- Holds two charging strips at the front of a mobile robot and insulates them from its steel frame. The strips carry 20 A at 48 V.
- Datum: the face of the frame's upright steel tab, midway between the strips; x across, z up, y forward.
- Tab: 4 mm thick, with two M3 threads at x = ±22, z = 0.
- Strips: 140 long, 19 high, 3 thick, centred at z = ±13, their backs at y = 13. Each has countersunk holes for M3 × 12 screws at x = 0 and ±40; the screws' tips reach 9.2 mm behind the strip.
- At each end one strip's tail runs back toward the frame, its inner face at x = ±67.
- Indoors, dusty, up to 40 °C.
- Fifty a year.

Live screws and screws into the frame share one small block, so distance between them decides the shape. Acetal insulates, takes threads and mills cleanly, and fifty blocks do not pay for a mould.

The block is 128 × 50 × 13 mm. Its width leaves 3 mm to the strips' tails. The six M3 threads for the strips are blind: drilled 11.5 mm deep, they leave a closed floor of 1.5 mm. The screws' tips stop 3.8 mm short of the steel.

The two mounting screws sit in the 7 mm gap between the strips. Their heads lie in counterbores 6 mm wide and 8 mm deep. A 3 mm head is then 5 mm below the front face, which keeps it about 5 mm from live copper. The 5 mm of acetal left under each head takes the clamping.

CAD program (CadQuery, mm):

```python
"""Contact block, drawn where it sits in the robot: the brief's datum lies at (0, -473, 77), and forward is -y."""

import cadquery as cq

PITCH = {2: 0.4, 2.5: 0.45, 3: 0.5, 4: 0.7, 5: 0.8, 6: 1.0, 8: 1.25, 12: 1.75}
CORE = {2: 1.6, 2.5: 2.05, 3: 2.5, 4: 3.3, 5: 4.2, 6: 5.0, 8: 6.8, 12: 10.2}
CLEAR = {2: 2.4, 2.5: 2.9, 3: 3.4, 4: 4.5, 5: 5.5, 6: 6.6, 8: 9.0}
COUNTERBORE = {3: 6.0, 4: 7.5, 5: 9.5, 6: 11.0, 8: 14.0}
CONTACT_Z = (64, 90)
CONTACT_PITCH = 40
CONTACT_Y = -486
BLOCK_X = 64
BLOCK_Z = (52, 102)
BLOCK_BACK = -473
BLOCK_SCREW_X = 22
BLOCK_SINK = 8


def tap(body, points, d, depth):
    """Tapped holes; a blind one is drilled three pitches deeper than its thread."""
    return body.pushPoints(points).cboreHole(CORE[d], d, depth, depth + 3 * PITCH[d])


block_screws = [(s * BLOCK_SCREW_X, sum(BLOCK_Z) / 2) for s in (1, -1)]
contact_screws = [(k * CONTACT_PITCH, z) for z in CONTACT_Z for k in (0, -1, 1)]

depth = BLOCK_BACK - CONTACT_Y
holder = (
    cq.Workplane("XZ", origin=(0, CONTACT_Y, 0))
    .moveTo(0, sum(BLOCK_Z) / 2)
    .rect(2 * BLOCK_X, BLOCK_Z[1] - BLOCK_Z[0])
    .extrude(-depth)
    .edges("|Y")
    .fillet(2)
    .pushPoints(block_screws)
    .cboreHole(CLEAR[3], COUNTERBORE[3], BLOCK_SINK)
)
holder = tap(holder, contact_screws, 3, 10)

result = holder
```
